Design the piece that joins a loader wheel to the tapered shaft of a hydraulic wheel motor. Datum: the large end of the taper, on the axis, outward positive.

- Shaft: 45 mm at the datum, taper 1:10, ending at 53 mm; then an M30×2 thread, for a nut with a 62 mm flange.
- Key: 12 mm wide, from 4 to 49 mm, its top 24.5 mm from the axis.
- The motor housing, 96 mm across, ends at −5 mm.
- Wheel disc: 8 mm thick, its inner face at 55 mm, centre bore 152.4 mm, eight holes on a 203.2 mm circle.
- Studs: M14×1.5 with a 14.5 mm knurl and 22 mm heads, pressed in from behind.
- Load: 9.8 kN radial in the plane at 53 mm; torque 1,700 Nm, both ways.
- Mud and water.
- 160 a year.

Torque comes first. If the key took all 1,700 Nm, it would press on about 3.3 × 45 mm of keyway side with 80 kN, or 540 MPa. So the taper must carry it by friction. At a friction of 0.15 that takes about 107 kN from the nut, and the key is a safeguard.

The hub is turned from C45 bar, drilled for the studs, and its keyway is broached right through. The taper runs 55 mm, 2 mm past the shaft's cone, so the nut clamps the hub and not the shaft.

The flange is 246 mm across and 16 mm thick, with its face at 55 mm, almost in the plane of the wheel load. Its stud holes are drilled 14.25 mm, which lets the M14 thread through and leaves 0.25 mm of press on the knurl. A 14.47 mm hole would leave only 0.03 mm, and a drill can cut oversize by more than that, so a stud could turn with its nut. A 152.2 mm spigot centres the wheel and stands 12 mm out, past the 8 mm disc. The spigot is hollow, 120 mm inside, to leave room for the nut and a socket.

CAD program (CadQuery, mm):

```python
"""Hub."""

import cadquery as cq

STUDS = 8
STUD_R = 101.6
RIM_PILOT = 152.4
TAPER_D = 45
HUB_L = 55
HUB_FLANGE = 16
KEY_W = 12
KEY_TOP = 24.5
KEYWAY, STUD_SEAT = KEY_W + 0.05, 14.25  # keyway D10; the studs' 14.5 knurl is pressed into drilled holes
HUB_OUT = [(44, 0), (45, 1), (45, HUB_L - HUB_FLANGE - 10), (55, HUB_L - HUB_FLANGE), (122, HUB_L - HUB_FLANGE), (123, HUB_L - HUB_FLANGE + 1),
           (123, HUB_L - 1), (122, HUB_L), (RIM_PILOT / 2 - 0.1, HUB_L), (RIM_PILOT / 2 - 0.1, HUB_L + 11), (RIM_PILOT / 2 - 1.1, HUB_L + 12)]
HUB_IN = [(TAPER_D / 2, 0), (TAPER_D / 2 - HUB_L / 20, HUB_L), (60, HUB_L), (60, HUB_L + 11.5), (60.5, HUB_L + 12)]

hub = cq.Workplane("XZ").polyline(HUB_OUT + HUB_IN[::-1]).close().revolve(360, (0, 0), (0, 1))

keyway = cq.Workplane("XY").box(KEY_TOP + 0.3, KEYWAY, HUB_L, centered=(False, True, False))

studs = (
    cq.Workplane("XY")
    .workplane(offset=HUB_L - HUB_FLANGE)
    .polarArray(STUD_R, 0, 360, STUDS)
    .circle(STUD_SEAT / 2)
    .extrude(HUB_FLANGE)
)

result = hub.cut(keyway).cut(studs)
```
